On the roof of a small quadcopter, a GPS module lies on a soft pad 1 mm thick. It needs a housing that keeps it there and leaves its antenna a view of the sky.

Datum: the pad's upper face, at the middle of the roof; x forward, y left, z up, in mm. The roof is at z −1.

- Module: 16 × 12.6, centred at x 0.6.
- Pad: 19.8 × 14.6, centred at x 1. Between x −3.3 and 3.3 both its sides are cut in to y ±6.3, which leaves the roof bare round the screws.
- Its ceramic antenna: 10.6 square, centred at x 2.9, top at z 6.6; a solder point stands 0.3 higher.
- Four wires leave the module's rear edge at z 2.4, between y 0 and −3.6.
- M2 screws with 4 mm heads pass the roof at x 0, y ±9.7. They also clamp parts below, so they must bear on the roof and not on the pad.
- Free roof: x −10 to 12, y −14.9 to 14.9.
- Landing: 250 m/s² on a 2.5 g module, 0.6 N.
- Outdoors in sun; 200 a year.

The lid does the holding. Its window is 9 × 10 mm over a 10.6 mm antenna, so a rim 0.8 mm wide fore and aft and 0.3 mm at the sides keeps the module on its pad. The middle stays open to the sky and clears the solder point.

The 0.9 mm walls leave a room of 17 × 13.2 mm, which clears the module by 0.5 mm at each end and 0.3 mm at each side. A notch 9 mm wide and 5.5 mm high lets the wires out at the rear.

Two ears reach down past the pad to the roof, so screw force goes straight through plastic 1.4 mm thick. Gussets on both sides tie each ear to the wall; they stand 4.6 mm apart, to take the screw head between them.

ASA suits the sun and lets radio through. The case is printed lid down, with support only under the ears. A 0.1 mm lip runs round the lid. It reaches y ±7.6, which leaves 0.1 mm to the screw heads, whose edges come in to y ±7.7, so they go straight down. A lip of 0.3 mm would reach y ±7.8 and stand 0.1 mm in their way; the heads would then pass only with the screws pushed outward in their holes.

The part in OpenSCAD (millimetres):

```openscad
// GPS case. Open below, and notched at the back for the wires. Its walls stand on the foam pad, at z = 0; its ears reach down to the roof.

$fn = 96;
eps = 0.01;

M2_CLEAR = 2.3;
WALL = 0.9;
ROOF_T = 0.7;
FOAM = 1;
CASE_X = 0.6;
CASE_L = 18.8;
CASE_W = 15;
CASE_H = 7.3;
CASE_WINDOW_X = 2.9;
CASE_WINDOW_L = 9;
CASE_WINDOW_W = 10;
CASE_NOTCH = [9, 5.5];  // wide, high
LID_LIP = 0.1;  // the screws' heads pass it on their way down
EAR_Y = 9.7;
EAR_W = 4.6;
EAR_T = 1.4;
PATCH_TOP = CASE_H - ROOF_T;

// A box centred in x and y, standing on z = 0
module box(l, w, h) {
    translate([-l / 2, -w / 2, 0])
        cube([l, w, h]);
}

// gussets, on both sides of each ear
module gussets() {
    difference() {
        translate([-EAR_W / 2 - WALL, 0, 0])
            rotate([90, 0, 90])
                linear_extrude(EAR_W + 2 * WALL)
                    polygon([
                        [CASE_W / 2, -FOAM],
                        [EAR_Y, -FOAM],
                        [EAR_Y, EAR_T - FOAM],
                        [CASE_W / 2, PATCH_TOP]
                    ]);
        // room for the screw's head, above the ear
        translate([-EAR_W / 2, 0, EAR_T - FOAM])
            cube([EAR_W, EAR_Y + 1, CASE_H]);
    }
}

module ears() {
    translate([0, 0, -FOAM])
        linear_extrude(EAR_T)
            hull()
                for (y = [-EAR_Y, EAR_Y])
                    translate([0, y])
                        circle(d = EAR_W);
}

difference() {
    union() {
        translate([CASE_X, 0, 0])
            box(CASE_L, CASE_W, CASE_H);
        translate([CASE_X, 0, PATCH_TOP])
            box(CASE_L + 2 * LID_LIP, CASE_W + 2 * LID_LIP, ROOF_T);
        gussets();
        mirror([0, 1, 0])
            gussets();
        ears();
    }

    // inside, down through the strip between the ears
    translate([CASE_X, 0, -FOAM - eps])
        box(CASE_L - 2 * WALL, CASE_W - 2 * WALL, PATCH_TOP + FOAM + eps);

    // notch for the wires
    translate([CASE_X - CASE_L / 2, 0, -eps])
        box(2 * WALL + 2 * eps, CASE_NOTCH[0], CASE_NOTCH[1] + eps);

    // window in the roof
    translate([CASE_WINDOW_X, 0, PATCH_TOP - eps])
        box(CASE_WINDOW_L, CASE_WINDOW_W, ROOF_T + 2 * eps);

    // screw holes
    for (y = [-EAR_Y, EAR_Y])
        translate([0, y, -FOAM - eps])
            cylinder(d = M2_CLEAR, h = EAR_T + 2 * eps);
}
```
